- This part takes the torque of a knee servo into the link that the servo swings. The robot has eight, two per link; 40 a year.
- Distances run from the hip axis; the knee axis is at 220 mm.
- At the knee, one face lies on a 20 mm servo disc with four M3 threads on a 14 mm circle, at 45° to the link.
- On the other face sits a wheel axle's flange with the same four holes. Its 8 mm pilot, 1.5 mm long, centres in this part and must not reach the disc.
- M3 cross-ties at 18, 59, 140 and 180 mm.
- A 26.4 mm roller turns on the hip axis.
- The floor comes within 13 mm of the knee axis.
- Worst torque: 3.9 N m, all through one part, since the disc on the other side idles. The link also takes sideways knocks.

One strip may carry the whole 3.9 N m as far as the first rung, so that case is checked first. A 12 × 2 mm bar with a 3.2 mm hole has a section modulus of 47 mm³, which gives at most 83 MPa. Laser-cut 7075-T6 takes that easily, and its yield helps against sideways knocks.

The knee end is a 20 mm round that matches the servo disc and stays 3 mm off the floor. Radii of 8 mm blend it into the bar. The four screws each carry 3,900 / (4 × 7) = 139 N.

An 8.2 mm centre hole takes the axle's pilot. At 2 mm thick, the strip keeps the pilot 0.5 mm off the disc. The hip end stops at 14 mm, clear of the roller. The outline is symmetrical, so one cut part serves either side.

The model, in CadQuery:

```python
"""Near inner strip."""

import cadquery as cq

LINK = 220                      # hip axis to knee axis
STRIP_WIDTH, STRIP_THICK = 12, 2
STRIP_CORNER, STRIP_BLEND = 3, 8
FULL_RUNGS = (18, 180)
SHORT_RUNGS = (59, 140)
RUNGS = sorted(FULL_RUNGS + SHORT_RUNGS)
INNER_START = 14                # the inner strips stop just short of the roller
M3_HOLE = 3.2
CUT_PLAY = 0.1                  # a side, in a laser-cut hole
HORN_D = 20
HORN_CIRCLE = 14
HORN_HOLES = 4
STUB_PILOT_D = 8


def corners_between(x0, x1):
    return cq.selectors.BoxSelector((x0, -HORN_D, -1), (x1, HORN_D, STRIP_THICK + 1))


horn_end = cq.Workplane("XY").center(LINK, 0).circle(HORN_D / 2).extrude(STRIP_THICK)

strip = (
    cq.Workplane("XY")
    .box(LINK - INNER_START, STRIP_WIDTH, STRIP_THICK, centered=(False, True, False))
    .translate((INNER_START, 0, 0))
    .union(horn_end)
)
strip = strip.edges("|Z").edges(corners_between(LINK - HORN_D, LINK)).fillet(STRIP_BLEND)
strip = strip.edges("|Z").edges(corners_between(0, RUNGS[0])).fillet(STRIP_CORNER)

strip = (
    strip.faces(">Z").workplane(origin=(0, 0, 0))
    .pushPoints([(x, 0) for x in RUNGS])
    .hole(M3_HOLE)
    .faces(">Z").workplane(origin=(LINK, 0, 0))
    .hole(STUB_PILOT_D + 2 * CUT_PLAY)
    .faces(">Z").workplane(origin=(LINK, 0, 0))
    .polarArray(HORN_CIRCLE / 2, 45, 360, HORN_HOLES)
    .hole(M3_HOLE)
)

result = strip
```
